- Closes the rear of a strain wave gear and holds the motor shaft's front bearing on the gear's axis, within about 0.01 mm.
- Stations in mm along the axis, from front to rear.
- Gear's fixed brim: rear face at 10, bore 42 from 8.6 to 10, O-ring groove from 43.5 to 46.5 mm diameter, twelve M2 screw holes on a 50 circle from 0°.
- The gear's thin diaphragm ends at 7.85 and flexes. Leave it free. The opening in front is 34.8 mm.
- Bearing: 15 × 24 × 5, from 9.5 to 14.5. A ring with an M25 × 0.5 thread, 6 to 9.5, presses it from the front.
- Behind the bearing, a 17.6 mm spacer turns.
- Room: 54.5 mm diameter up to 14.5, but 54.2 up to 11, where three dowels stand out of the brim; motor winding from 16, with a bore of 33.6.
- Thrust 50 N either way. Grease in front.
- Quantity: 1,000 a year.

This plate ties the shaft's axis to the gear's, so its outer spigot and bearing seat matter most. Both are turned in one chucking, with the thread. The spigot is 42.01 mm, 0.01 tight in the brim, and the seat 23.99 mm, 0.01 tight on the bearing.

The bearing stops against a lip 1 mm thick with a 22 mm bore, clear of the spacer. In front, 2.2 mm of M25 thread takes the locking ring, ample for 50 N.

A flange 54 mm across and 1.5 thick covers the O-ring and takes twelve 2.2 mm holes. The spigot's front stays 0.45 mm behind the diaphragm. The threaded nose is 29 mm across and reaches forward through the 34.8 mm opening.

Between nose and spigot, a pocket 1.9 mm deep takes out about 2.8 g. It is 7075-T6, tumbled and left bare, so no coating alters the fits.

The part in CadQuery (millimetres):

```python
"""Back plate."""

import cadquery as cq

M2 = 2
CLEAR = {M2: 2.2}
EDGE = -0.2  # in an outline, a negative corner is a chamfer and a positive one a radius
LEAD_IN = -0.3
ROOT = 0.2
TIGHT = 0.01  # interference of the spigot in the brim, and of the bearing in its seat
BRIM_BORE = 42
BRIM_END = 10
GEAR_PCD = 50
GEAR_SCREWS = 12
GEAR_SCREW_ANGLE = 0
FRONT_BEARING = (15, 24, 5, 2.4, 15)  # 6802
FRONT_BEARING_Z = 9.5
FRONT_BEARING_END = FRONT_BEARING_Z + FRONT_BEARING[2]
BACK_D, BACK_END, BACK_SPIGOT_Z = 54, 11.5, 8.3
BACK_BOSS_D, BACK_BOSS_END, BACK_LIP_D = 28, 15.5, 22
BACK_NOSE_D, BACK_NOSE_Z, BACK_POCKET_D, BACK_POCKET_END, BACK_POCKET_R = 29, 6.5, 39, 10.2, 0.5
BACK_RELIEF_D, BACK_RELIEF_Z, BACK_RELIEF_END = 25.2, 8.7, 9.7
BACK_SEAT_D = FRONT_BEARING[1] - TIGHT
BEARING_LOCK_D = 25


def half_section(*outline):
    """The half section of a round piece, from square corners (diameter, z) or (diameter, z, corner).

    The first corner is always a sharp one.
    """
    points = [cq.Vector(p[0] / 2, p[1]) for p in outline]
    section = cq.Workplane("XZ").moveTo(points[0].x, points[0].y)
    for k in range(1, len(outline)):
        point = points[k]
        if len(outline[k]) == 2:
            section = section.lineTo(point.x, point.y)
            continue
        corner = outline[k][2]
        start = point + (points[k - 1] - point).normalized() * abs(corner)
        end = point + (points[(k + 1) % len(points)] - point).normalized() * abs(corner)
        section = section.lineTo(start.x, start.y)
        if corner > 0:
            section = section.tangentArcPoint((end.x, end.y), relative=False)
        else:
            section = section.lineTo(end.x, end.y)
    return section.close()


BACK_TURNED = [
    (BEARING_LOCK_D, BACK_NOSE_Z), (BACK_NOSE_D, BACK_NOSE_Z, EDGE), (BACK_NOSE_D, BACK_SPIGOT_Z), (BRIM_BORE + TIGHT, BACK_SPIGOT_Z, EDGE),
    (BRIM_BORE + TIGHT, BRIM_END, ROOT), (BACK_D, BRIM_END, EDGE), (BACK_D, BACK_END, EDGE), (BACK_BOSS_D, BACK_END, 1),
    (BACK_BOSS_D, BACK_BOSS_END, LEAD_IN), (BACK_LIP_D, BACK_BOSS_END, EDGE), (BACK_LIP_D, FRONT_BEARING_END), (BACK_SEAT_D, FRONT_BEARING_END, ROOT),
    (BACK_SEAT_D, BACK_RELIEF_END, EDGE), (BACK_RELIEF_D, BACK_RELIEF_END), (BACK_RELIEF_D, BACK_RELIEF_Z), (BEARING_LOCK_D, BACK_RELIEF_Z)]

plate = half_section(*BACK_TURNED).revolve(360, (0, 0, 0), (0, 1, 0))

pocket = half_section(
    (BACK_NOSE_D, BACK_SPIGOT_Z), (BACK_POCKET_D, BACK_SPIGOT_Z), (BACK_POCKET_D, BACK_POCKET_END, BACK_POCKET_R),
    (BACK_NOSE_D, BACK_POCKET_END, BACK_POCKET_R)).revolve(360, (0, 0, 0), (0, 1, 0))

screw_holes = (
    cq.Workplane("XY")
    .workplane(offset=BRIM_END)
    .polarArray(GEAR_PCD / 2, GEAR_SCREW_ANGLE, 360, GEAR_SCREWS)
    .circle(CLEAR[M2] / 2)
    .extrude(BACK_END - BRIM_END)
)

result = plate.cut(pocket).cut(screw_holes)
```
